A vegetable peeler's disc is lifted off its drive shaft every day for cleaning. This piece joins the two and gives the hand a hold. Heights count from the disc's underside at its centre.
- Disc: stainless 304, 3 mm thick, 32.3 mm hole, flat to radius 24 mm. The piece stays on it for good.
- Shaft: 15.75 mm across from -16.5 to +16 mm, then tapering to 10 mm at its tip at +25 mm.
- Cross pin in the shaft: 6 mm thick, 28 mm long, axis at -7 mm. It drives the disc and carries it.
- A shaft seal lies below -18 mm.
- Turns anticlockwise; 20 N m in a jam; 59 N of produce, and 200 N from a hand 149 mm off centre.
- The cook sets 2.3 kg down with wet hands, at any angle, without tools. The disc's edge, 154 mm out, may tilt by 2 mm.
- 2,000 per year.

The piece is welded to a 304 disc, so it is 304, turned from bar, reamed and milled.

Its 16 mm blind bore has 0.25 mm of play, so it slides on and off by hand. Beside the ramps it guides over 26 mm, so the disc's edge tilts by at most 0.25 / 26 x 154 = 1.5 mm.

A slot 7 mm wide crosses the lower end, and its roof at -4 mm rests on the pin. The pin bears on the flanks between radius 8 and 14 mm. In a jam each flank takes 20 / (2 x 0.011) = 910 N. Two ramps, a quarter turn each, lead the pin into the slot and leave the driven flanks square. From the remaining positions a short turn by hand finds the slot.

A flange of 44 x 3 mm supports the disc from below. Above it rises a 32 mm knob with a 25 mm neck that wet fingers can hook under.

The part in CadQuery (millimetres):

```python
"""Disc hub."""

from math import radians, tan
import cadquery as cq

PIN_D = 6
PIN_Z = 21
DISC_T = 3
DISC_Z = 28
HUB_FLANGE = 44
HUB_FLANGE_T = 3
HUB_D = 28
HUB_END = -16
HUB_BORE = 16
HUB_DEPTH = 27
SLOT_W = 7
RAMP = 38
KNOB_D = 32
KNOB_NECK = 25
KNOB_H = 38
SLOT_TOP = PIN_Z + PIN_D / 2 - DISC_Z

KNOB = [(KNOB_D / 2 - 3, KNOB_H), (KNOB_D / 2, KNOB_H - 3), (KNOB_D / 2, KNOB_H - 7), (KNOB_NECK / 2, KNOB_H - 13),
        (KNOB_NECK / 2, DISC_T + 9), (KNOB_D / 2, DISC_T + 3), (KNOB_D / 2, 0), (HUB_FLANGE / 2, 0)]

bore = HUB_BORE / 2
hub = (
    cq.Workplane("XZ")
    .polyline([(0, KNOB_H), *KNOB, (HUB_FLANGE / 2, -HUB_FLANGE_T), (HUB_D / 2, -HUB_FLANGE_T), (HUB_D / 2, HUB_END + 1), (HUB_D / 2 - 1, HUB_END),
               (bore + 1, HUB_END), (bore, HUB_END + 1), (bore, HUB_DEPTH), (bore - 0.25, HUB_DEPTH), (bore - 0.25, HUB_DEPTH + 1), (0, HUB_DEPTH + 3.8)])
    .close()
    .revolve(360, (0, 0, 0), (0, 1, 0))
)

slot = (
    cq.Workplane("XY", origin=(0, 0, SLOT_TOP + HUB_END))
    .box(HUB_FLANGE, SLOT_W, -HUB_END, centered=(True, True, False))
)
hub = hub.cut(slot)

# a quarter-turn ramp leads each end of the pin into the slot; the driven flanks stay square
ramp = (
    cq.Workplane("XZ")
    .polyline([(0, HUB_END), (HUB_D / 2, HUB_END), (HUB_D / 2, HUB_END + HUB_D / 2 * tan(radians(RAMP)))])
    .close()
    .extrude(HUB_D)
)
for turn in (0, 180):
    hub = hub.cut(ramp.rotate((0, 0, 0), (0, 0, 1), turn))

result = hub
```
